Inside a robot joint, a thin crossed roller bearing of 80 × 96 × 8 mm carries the output. Its inner race is held between the output flange and this part. Depths run from the bearing's output face toward the motor.

- The flange fills the bearing's bore from 0 to 4 mm, and rests on the race's face at 0.
- Twelve M3 screws come through the flange on a 73 mm circle. The shortest end at 8 mm.
- A gear cup 63.5 mm across turns in the middle and must stay clear.
- The housing around has a bore of 85 mm from 8.6 mm on, and stands still.
- Fixed screw heads begin at 11 mm.
- The joint tilts the bearing with up to 130 Nm; the race must not shift.

25 a year.

There is a narrow space to fill, so the section is a small L, turned from 7075-T6 for the sake of its M3 threads.

One leg enters the bearing's bore and centres the rear half of the race. It ends at 4.1 mm, 0.1 mm short of the flange. The screws therefore nip the race before the two pieces can touch. The other leg is a lip of 84 mm across that bears on 2 mm of the race's rear face. It is 2.5 mm thick and ends at 10.5 mm, half a millimetre before the screw heads, with the same gap to the housing.

The bore of 66 mm clears the gear cup by 1.25 mm all round and leaves 2 mm either side of each screw. The threads run through the full 6.4 mm, but the shortest screws fill only 3.9 mm of them, 1.3 times their diameter. That is about 19 mm² of thread in shear: a screw tightened to 4 kN loads it with some 200 MPa, and 7075-T6 stands about 330 MPa. 130 Nm pulls the worst screw with about 600 N.

CAD program (FreeCAD, mm):

```python
"""Inner clamp ring. The bearing's output face is at z = -10, and depths run from it toward -z."""

import math
import FreeCAD as App
import Part
from FreeCAD import Vector

LEAD = 0.4  # lead-in chamfer
HEAD = dict(bore=40, top=-10, cup_r=31.75, disc_bolt_r=36.5)
ROLLER_WIDTH = 8
DISC_BOLTS = 12
INNER_NIP = 0.1  # gap between this ring and the flange, so that they clamp the race and not each other
Z = Vector(0, 0, 1)


def sin(degrees):
    return math.sin(math.radians(degrees))


def cos(degrees):
    return math.cos(math.radians(degrees))


def circle_of(r, count, start=0):
    return [(r * cos(start + 360 * k / count), r * sin(start + 360 * k / count)) for k in range(count)]


def half_section(points):
    """Half section of a round piece from (radius, z)."""
    corners = [Vector(r, 0, z) for r, z in points]
    return Part.Face(Part.makePolygon(corners + corners[:1]))


def drill(piece, points, z, d, depth):
    """Takes holes that run down from height z out of the piece."""
    return piece.cut([Part.makeCylinder(d / 2, depth, Vector(x, y, z), -Z) for x, y in points])


h, top, under = HEAD, HEAD["top"] - 4 - INNER_NIP, HEAD["top"] - ROLLER_WIDTH
inside, bore = h["cup_r"] + 1.25, h["bore"]
section = half_section([(inside, top), (bore - LEAD, top), (bore, top - LEAD), (bore, under),
                        (bore + 2, under), (bore + 2, under - 2.5), (inside, under - 2.5)])
ring = section.revolve(Vector(0, 0, 0), Z, 360)
ring = drill(ring, circle_of(h["disc_bolt_r"], DISC_BOLTS), h["top"], 3, 12)

result = ring
Part.show(result)
```
